An SFP+ module plugs into a metal cage on the switch's board; two per switch make 40,000 a year. The cage guides, latches and earths the module.

The inside is set by SFF-8432: 14 wide, 8.95 high, 48.8 long. The host connector, 11.2 wide and 5.4 high, sits on the board 38.4 behind the mouth. The lower face of its card slot is 2.75 over the board, and the slot is 1.3 high. The module's card has its middle 2.75 over the module's underside. The latch must catch a post under the module's nose. The board is cut away 7 mm wide below the mouth, to 14 mm back, so that the latch can flex.

The board is 1.6 thick and wave soldered, and has holes of 1.05 for the legs, with earthed copper round them. Modules are swapped live, and each must touch earth on the roof and both sides.

The cage needs spring and solderability, so I choose nickel silver strip, 0.25 mm thick. It is pierced and formed in a progressive die, then folded round a mandrel.

Height comes first. The slot's middle is 2.75 + 0.65 = 3.4 mm over the board, so the module's underside must lie at 0.65. Less the sheet, that leaves 0.4 mm, which shoulders on the nine wall legs provide. The legs are 3 mm long and still show 3 - 0.4 - 1.6 = 1 mm for solder. Three more legs, bent from the floor, pass through notches in the wall and lock the seam.

Seven fingers, three in the roof and two in each wall, stand 0.7 mm inward. They are rooted near the mouth, so a module slides in over them and presses them back. The latch tongue is 5 mm wide, set 0.3 inward, with a bent lead-in and a window for the post. The floor is open at the connector, and the roof has eight vent holes.

The part in CadQuery (millimetres):

```python
"""SFP cage. One strip folded round the module, with inside radii of one thickness.

y runs back from the mouth, and z up from the floor's underside, which lies 0.4 over the board.
"""

from math import cos, radians, sin, tan
import cadquery as cq

CAGE_T = 0.25
CAGE_IN = (14, 48.8, 8.95)  # SFP+ cage to SFF-8432
CAGE_FLOORS = ((0, 16.5), (18.5, 35))
LEG = (0.7, 3)
LEG_NOTCH = (0.9, 0.4)
LEFT_LEGS, RIGHT_LEGS, FLOOR_LEGS, FLOOR_LEG_X = (17.5, 36, 45), (6, 12, 17.5, 26.5, 36, 45), (9, 22, 31), CAGE_IN[0] / 2 + 1.5 * CAGE_T
CAGE_VENTS, VENT_D = [(x, y) for x in (-3.5, 3.5) for y in range(20, 45, 8)], 2
LEAF_R, LEAF_SLIT = 1, 0.4
LATCH_WIDE, LATCH_LONG, LATCH_HOLE, LATCH = 5, 14, (2.4, 3.2), [(0.5, 0), (12, 1.5), (1.7, -35)]  # set 0.3 inward, to follow the module
FINGER_Y, FINGER_WIDE, FINGER = 2.5, 2, [(0.5, 0), (10, 4), (1.2, -20)]  # they stand 0.7 in, and a module presses them back
ROOF_FINGERS, WALL_FINGERS = (-4, 0, 4), (-2, 2)
SFP_SLOT, SLOT_Z = (9.4, 6, 1.3), 2.75  # the SFP+ host connector's card slot to SFF-8071, and its lower face over the board
CARD_Z = 2.75  # the middle of an SFP+ module's card over its underside, to SFF-8432
CAGE_LIFT, LEG_SHOULDER = SLOT_Z + SFP_SLOT[2] / 2 - CARD_Z - CAGE_T, 1.4  # the cage stands on its legs' shoulders, so that the card meets the slot's middle
ON_BASE = (True, True, False)
FROM_FRONT = (True, False, False)


def toward(x, z, angle, far):
    return x + far * cos(radians(angle)), z + far * sin(radians(angle))


def plan(y):
    """The plane at depth y, seen from the front: its x is x, its y is z."""
    return cq.Workplane("XZ", origin=(0, y, 0))


def strip(sketch, points, radius):
    """The outline of the bent sheet; points are its middle line, and radius is that line's at the bends."""
    middle = [cq.Vector(*point) for point in points]
    step = sketch.moveTo
    for line in (middle, middle[::-1]):  # up one side of the sheet and back down the other
        ways = [(b - a).normalized() for a, b in zip(line, line[1:])]
        sides = [cq.Vector(-way.y, way.x) * (CAGE_T / 2) for way in ways]
        start = line[0] + sides[0]
        sketch = step(start.x, start.y)
        for i, corner in enumerate(line[1:-1]):
            reach = radius * tan(ways[i].getAngle(ways[i + 1]) / 2)
            a = corner - ways[i] * reach + sides[i]
            b = corner + ways[i + 1] * reach + sides[i + 1]
            sketch = sketch.lineTo(a.x, a.y).tangentArcPoint((b.x, b.y), relative=False)
        stop = line[-1] + sides[-1]
        sketch = sketch.lineTo(stop.x, stop.y)
        step = sketch.lineTo
    return sketch.close()


def leaf(wide, runs):
    """A tongue of the cage's sheet, along y from its root at the origin; runs are the length and slope of each stretch."""
    points = [(0, 0)]
    for long, angle in runs:
        points.append(toward(*points[-1], angle, long))
    return strip(cq.Workplane("YZ"), points, LEAF_R + CAGE_T / 2).extrude(wide / 2, both=True)


(wide, long, high), t = CAGE_IN, CAGE_T
top, end = high + 2 * t, long - t
finger, latch = leaf(FINGER_WIDE, FINGER), leaf(LATCH_WIDE, LATCH)

inside = (
    cq.Workplane(origin=(0, 0, t))
    .box(wide, end, high, centered=FROM_FRONT)
    .edges("|Y and (<X or >Z)")
    .fillet(t)
)
cage = (
    cq.Workplane()
    .box(wide + 2 * t, end, top, centered=FROM_FRONT)
    .edges("|Y and (<X or >Z)")
    .fillet(2 * t)
    .cut(inside)
)
seam = cq.Workplane(origin=(wide / 2 - 0.05, 0, 0)).box(0.1, end, 4 * t, centered=(True, False, True))
cage = cage.cut(seam)

(_, first_end), (second, second_end) = CAGE_FLOORS
for start, stop in ((first_end, second), (second_end, end)):  # the floor is open at a leg, and under the connector
    cage = cage.cut(cq.Workplane(origin=(-t, start, 0)).box(wide + 2 * t, stop - start, 2 * t, centered=FROM_FRONT))

legs = [(s * (wide + t) / 2, y) for s, ys in ((-1, LEFT_LEGS), (1, RIGHT_LEGS)) for y in ys]
cage = cage.union(
    cq.Workplane(origin=(0, 0, -LEG[1])).pushPoints(legs).box(t, LEG[0], LEG[1] + 3 * t, centered=ON_BASE)
).union(
    cq.Workplane(origin=(0, 0, -CAGE_LIFT)).pushPoints(legs).box(t, LEG_SHOULDER, CAGE_LIFT + 3 * t, centered=ON_BASE)
)

# the floor's own legs pass through notches in the wall, and lock the seam
cage = cage.cut(
    cq.Workplane().pushPoints([((wide + t) / 2, y) for y in FLOOR_LEGS]).box(t, *LEG_NOTCH, centered=ON_BASE)
)
for y in FLOOR_LEGS:
    points = [(wide / 2 - 1, t / 2), (FLOOR_LEG_X, t / 2), (FLOOR_LEG_X, -LEG[1])]
    cage = cage.union(strip(plan(y), points, 1.5 * t).extrude(LEG[0] / 2, both=True))

# the back flap
points = [(end - t, top - t / 2), (long + t / 2, top - t / 2), (long + t / 2, 2 * t)]
cage = cage.union(strip(cq.Workplane("YZ"), points, 1.5 * t).extrude(wide / 2 - 2 * t, both=True))

vents = cq.Workplane(origin=(0, 0, top)).pushPoints(CAGE_VENTS).circle(VENT_D / 2).extrude(-1)
cage = cage.cut(vents)

# grounding fingers, lanced inward from the roof and the walls
opening = cq.Workplane().box(
    FINGER_WIDE + 2 * LEAF_SLIT, sum(run for run, _ in FINGER) + LEAF_SLIT, 2 * t, centered=(True, False, True)
)
places = [cq.Location((x, FINGER_Y, top - t / 2), (0, 1, 0), 180) for x in ROOF_FINGERS]
places += [
    cq.Location((s * (wide + t) / 2, FINGER_Y, top / 2 + z), (0, 1, 0), -90 * s) for s in (-1, 1) for z in WALL_FINGERS
]
for place in places:
    cage = cage.cut(cq.Workplane(obj=opening.val().moved(place)))
    cage = cage.union(cq.Workplane(obj=finger.val().moved(place)))

# the latch tongue, set inward, with a lead-in and a window for the module's post
cage = (
    cage.cut(cq.Workplane().box(LATCH_WIDE + 2 * LEAF_SLIT, LATCH_LONG, t, centered=FROM_FRONT))
    .union(latch.rotate((0, 0, 0), (0, 0, 1), 180).translate((0, LATCH_LONG, t / 2)))
    .cut(cq.Workplane(origin=(0, LATCH_HOLE[0], 0)).box(3, LATCH_HOLE[1], 1, centered=FROM_FRONT))
)

result = cage
```
